- Gives the black dome of a toy quadcopter three red ribs that can be felt and can't wear off.
- Datum: centre of the craft at the shell's seam; x across, y to the tail, z up.
- The dome is 1 mm thick. Outside it is an ellipsoid centred at (0, 0.5, 3), with half-axes of 22 mm in x and z and 27.5 mm in y.
- Middle slot: 9.5 mm wide at y -11, 7.7 mm at y 18, with bowed ends reaching y -16.45 and 20.55.
- Side slots, mirrored: corners (7.8, -16), (13.4, -11), (13.3, 10), (11.6, 24), (7.6, 9), rounded at 1.6, 5, 8, 1.3 and 8 mm, then widened by 0.05 mm all round.
- Two 1.3 mm studs hang from the dome at (±6.1, 0.5). Their ends can be headed at z 20.8.
- 100,000 a year; no paint, no glue.

Three loose ribs would mean three pieces to align, so one red ABS moulding carries them all on a common flange under the dome. Colour that goes right through can't wear off.

The flange is 1 mm thick and 29 mm wide, and follows the dome's inside with a 0.05 mm gap. The ribs pass through the slots with 0.1 mm a side and stand 0.6 mm proud. They are hollow from below, which keeps their tops about 1 mm thick, like the flange, so they don't sink as they cool.

Two 3.1 mm bosses with 1.45 mm holes take the dome's studs. They reach down to z 20.8 and end level, so the heated heads bear on a flat face although the flange is curved. Each boss sits in the land between the middle rib and a side rib, hidden by the dome.

CAD program (CadQuery, mm):

```python
"""Canopy insert."""

import math
import cadquery as cq

WALL = 1.0
DRAFT = 1.0
PLAY = 0.1
CROWN_H = 14.1
DOME_AT, DOME_R, DOME_LONG = (0, 0.5, 3), 22, 27.5
CANOPY_PROUD = 0.6
CANOPY_MIDDLE = (((-4.7, -11), (0, -16.4), (4.7, -11)), ((3.8, 18), (0, 20.5), (-3.8, 18)))
CANOPY_SIDE = ((7.8, -16), 1.6), ((13.4, -11), 5), ((13.3, 10), 8), ((11.6, 24), 1.3), ((7.6, 9), 8)  # corners and their radii
CANOPY_FLANGE_X, CANOPY_STUDS, CANOPY_STAKE_H = 14.5, ((-6.1, 0.5), (6.1, 0.5)), 20.8
STUD_HOLE_D = 1.45
STAKE_BOSS_D = 3.3


def tan(angle):
    return math.tan(math.radians(angle))


def prism(wire, low, high):
    solid = cq.Solid.extrudeLinear(wire.translate(cq.Vector(0, 0, low)), [], cq.Vector(0, 0, high - low))
    return cq.Workplane(obj=solid)


def above(z):
    """A block that holds everything above z."""
    return cq.Workplane("XY", origin=(0, 0, z)).box(100, 100, 100, centered=(True, True, False))


def dome(inset):
    return (
        cq.Workplane("YZ", origin=DOME_AT)
        .ellipseArc(DOME_LONG - inset, DOME_R - inset, 180, 360, startAtCurrent=False)
        .close()
        .revolve(360, (0, 0, 0), (1, 0, 0))
        .intersect(above(DOME_AT[2] + 4))
    )


def canopy_ribs(inset):
    """Plan of the three ribs on the dome, as prisms."""
    front, back = CANOPY_MIDDLE
    middle = (
        cq.Workplane("XY")
        .moveTo(*front[0])
        .threePointArc(front[1], front[2])
        .lineTo(*back[0])
        .threePointArc(back[1], back[2])
        .close()
        .offset2D(-inset, "intersection")
        .val()
    )
    corners = [cq.Vector(x, y, 0) for (x, y), _ in CANOPY_SIDE]
    side = cq.Face.makeFromWires(cq.Wire.makePolygon(corners, close=True))
    for corner, (_, r) in zip(corners, CANOPY_SIDE):
        vertex = min(side.Vertices(), key=lambda v: (v.Center() - corner).Length)
        side = side.fillet2D(r, [vertex])
    low, high = CROWN_H - 6, DOME_AT[2] + DOME_R + 2
    right = prism(side.outerWire().offset2D(-inset)[0], low, high)
    return [prism(middle, low, high), right, right.mirror("YZ")]


def canopy_plan(z):
    """The insert's flange, which lies under the dome round the three ribs."""
    (_, front, _), (_, back, _) = CANOPY_MIDDLE
    edge = [(0, front[1] - 1), (9, front[1]), (CANOPY_FLANGE_X, -10.5), (CANOPY_FLANGE_X, 9), (12.2, 18.6), (3, back[1] + 1)]
    return (
        cq.Workplane("XY", origin=(0, 0, z))
        .polyline(edge + [(-x, y) for x, y in edge[:0:-1]])
        .close()
        .offset2D((CROWN_H - z) * tan(DRAFT), "intersection")
        .val()
    )


under = WALL + PLAY / 2
flange = cq.Solid.makeLoft([canopy_plan(z) for z in (0, 2 * DOME_R)], True)
canopy = cq.Workplane(obj=flange).intersect(dome(under))
for rib in canopy_ribs(PLAY / 2):
    canopy = canopy.union(rib.intersect(dome(-CANOPY_PROUD)))
canopy = canopy.cut(dome(under + WALL)).intersect(above(CROWN_H - 3))
for rib in canopy_ribs(WALL + PLAY / 2):
    canopy = canopy.cut(rib.intersect(dome(WALL - CANOPY_PROUD + PLAY / 2)))

stakes = (
    cq.Workplane("XY", origin=(0, 0, CANOPY_STAKE_H))
    .pushPoints(CANOPY_STUDS)
    .circle((STAKE_BOSS_D - 0.2) / 2)
    .extrude(DOME_AT[2] + DOME_R - CANOPY_STAKE_H)
    .intersect(dome(under + WALL / 2))
)
holes = cq.Workplane("XY").pushPoints(CANOPY_STUDS).circle(STUD_HOLE_D / 2).extrude(2 * DOME_R)

result = canopy.union(stakes).cut(holes)
```
